A robot's deck and its upright side plates meet at right angles, and six of these corner pieces join them, 12,000 a year. Measure from the corner where the deck's underside meets the plate's inner face. The deck has two M4 holes, 17 and 35 mm inward; the plate has two, 14 and 32 mm down, in the same cross-plane. A rubber buffer, 11 mm across, stands on the plate 42.5 mm down and 8 mm to one side of that plane; the side differs between left and right plates. A swinging arm, 8.5 mm inboard of the plate, passes less than 1 mm below the lower screw's nut, so M4 lock nuts 5 mm high must end in front of it. In the worst case one joint takes 55 N acting upward 34 mm outboard of the plate's inner face.

The worst load is a bending moment of 55 N x 34 mm = 1.9 N m at one corner. In a 15 mm wide strip with a 4.5 mm hole, 3 mm of 5052-H32 sees 119 MPa; 2 mm would see 267 and yield. Thicker than 3.5 mm is barred too: leg and lock nut together take 8 mm of the 8.5 in front of the arm.

So it is an angle stamped from 3 mm strip, with a 3 mm radius inside the bend. The legs are 40.5 and 37.5 mm long, each ending 5.5 mm past its last hole.

A square lower corner would cut into the buffer, as it would lie 5.0 mm from the buffer's centre and the buffer's radius is 5.5. A 5 mm chamfer opens a gap of 1.9 mm. Both corners are cut, so one bracket fits left and right.

The part in build123d (millimetres):

```python
"""Bracket, drawn upside down: +x points inward from the side plate, +z down from the deck.

Outer corner on the Y axis; the deck leg runs along +x, the wall leg along +z.
"""

from build123d import *

SHEET = 2
M4_CLEAR = 4.5
DECK_Z = 101
WALL_IN = 80
BRACKET_T, BRACKET_R, BRACKET_W, BRACKET_END, BRACKET_CUT, SCREW_PITCH = 3, 3, 15, 5.5, 5, 18
DECK_SCREW_Y = [63, 63 - SCREW_PITCH]
WALL_SCREW_Z = [85, 85 - SCREW_PITCH]
BRACKET_DECK_HOLES = [WALL_IN - y for y in DECK_SCREW_Y]
BRACKET_WALL_HOLES = [DECK_Z - SHEET - z for z in WALL_SCREW_Z]

along, up = BRACKET_DECK_HOLES[-1] + BRACKET_END, BRACKET_WALL_HOLES[-1] + BRACKET_END
with BuildPart() as bracket:
    with BuildSketch(Plane.XZ) as section:
        Polygon((0, 0), (along, 0), (along, BRACKET_T), (BRACKET_T, BRACKET_T), (BRACKET_T, up), (0, up), align=None)
        fillet(section.vertices().sort_by_distance((0, 0, 0))[1], BRACKET_R)
        fillet(section.vertices().sort_by_distance((0, 0, 0))[0], BRACKET_R + BRACKET_T)
    extrude(amount=BRACKET_W / 2, both=True)
    chamfer(bracket.edges().filter_by(Axis.X).group_by(Axis.Z)[-1], BRACKET_CUT)  # clears the buffer
    with BuildSketch():
        with Locations(*[(x, 0) for x in BRACKET_DECK_HOLES]):
            Circle(M4_CLEAR / 2)
    with BuildSketch(Plane.YZ):
        with Locations(*[(0, z) for z in BRACKET_WALL_HOLES]):
            Circle(M4_CLEAR / 2)
    extrude(amount=BRACKET_T, mode=Mode.SUBTRACT)

result = bracket.part
```
